A drone's power board needs a small carrier inside the hub, in the 22 mm space between two plates. The carrier lies on four 8 mm spacers with M2.5 threads at (±23, ±21) mm from the hub's centre, between tube ends at x = ±38 mm and arm hinges that turn about (±21, ±36.4) mm. Toward the hub each hinge is a fork, whose ears reach 7 mm from the axis and leave the middle 12.2 mm of the height open. The board is held by straps, its weight is slight, and motor leads bend over the carrier's edges and rub there in flight; we build 3,000 drones a year.

With so little load, the leads and the room decide the shape. I use 1.6 mm phenolic laminate, which insulates the board from what lies below. On its 8 mm spacers it leaves 12.4 mm above for the board, and room below for a strap to pass.

The outline is routed, 53 mm wide and 60 mm long. Between the screw corners the sides draw in to 42 mm, which gives leads from the tube ends more room to turn. The ends stop at y = ±30, short of the hinge axes. Their corners come within 7 mm of the axes, but there the plate lies between the ears of the forks, 3.1 mm above the lower ones.

Two strap slots, 30 mm long, lie at y = ±19, between the screw holes. After routing the plate is tumbled, because a sharp laminate edge would wear through the leads' insulation.

The part in build123d (millimetres):

```python
"""Board plate."""

from build123d import *

SHEET = 1.6
SPACER_AT = (23, 21)
M25_CLEAR = 2.7
CORNER_R = 1.3
STRAP_SLOT = [(15, 0.8), (12.5, 3.2), (8.5, 3.2), (7, 1.6)]
STRAP_Y = 19
BOARD_RIM = [(21, 13), (26.5, 17.5), (26.5, 23), (19, 30), (9, 30), (7, 28.5)]  # a quarter of the outline, mirrored about both axes
QUARTERS = ((1, 1), (-1, 1), (-1, -1), (1, -1))


def about_x(half):
    return half + [(x, -y) for x, y in reversed(half)]


def about_y(half):
    return half + [(-x, y) for x, y in reversed(half)]


def about_both(quarter):
    return about_x(about_y(quarter))


def four(*points):
    return [(sx * x, sy * y) for x, y in points for sx, sy in QUARTERS]


def outline(points, radius=0):
    """A polygon with rounded corners, facing +z."""
    area = sum(a[0] * b[1] - b[0] * a[1] for a, b in zip(points, points[1:] + points[:1]))
    with BuildSketch() as shape:
        Polygon(*(points if area > 0 else points[::-1]), align=None)
        if radius:
            fillet(shape.vertices(), radius)
    return shape.sketch


with BuildPart() as plate:
    with BuildSketch():
        add(outline(about_both(BOARD_RIM), CORNER_R))
        with Locations((0, STRAP_Y), (0, -STRAP_Y)):
            add(outline(about_both(STRAP_SLOT), CORNER_R), mode=Mode.SUBTRACT)
    extrude(amount=SHEET)
    with Locations(*four(SPACER_AT)):
        Hole(M25_CLEAR / 2)

result = plate.part
```
